- A peg on which a clamped glass gel holder hooks and swings.
- Datum: the outer end face of a polysulfone boss. The boss is 32.7 mm long and at least 14.2 mm across, and may be bored and tapped to suit.
- Outside that face is a round recess 14 mm across, open to the user.
- Clamp: beyond the boss's inner end, its side lies 38.5 mm from the datum. A slot 10.8 mm wide is sunk into it, with its floor 43.1 mm from the datum.
- The clamp slides on and turns by about 8 degrees at each use.
- Load: 200 N across the peg, inside the slot.
- The user must be able to replace it without special tools.
- Buffer splashes, detergent, 2 to 50 °C.
- Quantity: 8,000 a year.

Acetal slides well in the clamp's slot and won't corrode. The slot allows a 10.4 mm nose, with 0.4 mm of play. The load acts about 8 mm from the boss, so the stress is 200 x 8 / 110 = 15 MPa, low for acetal.

The peg is a screw that goes in from outside. One plain 10.4 mm diameter forms both the nose and the journal in the boss, so the bore supports it right up to the open end and the thread carries little bending. The thread is M12 x 1.25, fine enough for its core to match that diameter. It ends 11.5 mm from the head, with a 2 mm relief so that the head seats fully.

The head is 13.5 mm across, to fit the recess. Its 2.4 mm slot takes a coin. The length of 42.7 mm stops 0.4 mm short of the clamp's slot floor, and the tip is rounded by 1 mm to find its way in.

It is turned, threaded and parted from rod in one set-up, then slotted.

The part in CadQuery (millimetres):

```python
"""Locating pin. A screw that goes in at the boss's outer end. Its head seats on z = 0; one plain diameter is both journal and nose."""

from math import radians, tan
import cadquery as cq

DRAFT = 1
SLOPE = tan(radians(DRAFT))
EAR_X = 120
PIN_Z = 48.5
PIN_BOSS_END = 153.5
PIN_BORE = 10.5
PIN_D = 10.4
PIN_NOSE = 10
PIN_THREAD = 12
PIN_THREAD_L = 11.5
PIN_RELIEF = 2
PIN_HEAD_D, PIN_HEAD, PIN_SLOT, PIN_SLOT_DEPTH = 13.5, 4, 2.4, 2.8  # the slot takes any coin up to 2.3 thick
PIN_X = EAR_X + (PIN_Z - PIN_BORE / 2) * SLOPE
PIN_L = round(PIN_BOSS_END - PIN_X + PIN_NOSE, 1)


def turned(profile):
    """A solid of revolution about z from (diameter, z) points."""
    return (
        cq.Workplane("XZ")
        .polyline([(d / 2, z) for d, z in profile])
        .close()
        .revolve(360, (0, 0), (0, 1))
    )


start = PIN_THREAD_L - (PIN_THREAD - PIN_D) / 2
pin = turned([(0, -PIN_HEAD), (PIN_HEAD_D, -PIN_HEAD), (PIN_HEAD_D, 0), (PIN_D, 0), (PIN_D, PIN_RELIEF), (PIN_THREAD, PIN_RELIEF), (PIN_THREAD, start),
              (PIN_D, PIN_THREAD_L), (PIN_D, PIN_L), (0, PIN_L)])
pin = pin.faces(">Z").edges().fillet(1)

slot = (
    cq.Workplane("XY", origin=(0, 0, -PIN_HEAD))
    .box(2 * PIN_HEAD_D, PIN_SLOT, 2 * PIN_SLOT_DEPTH)
)

result = pin.cut(slot)
```
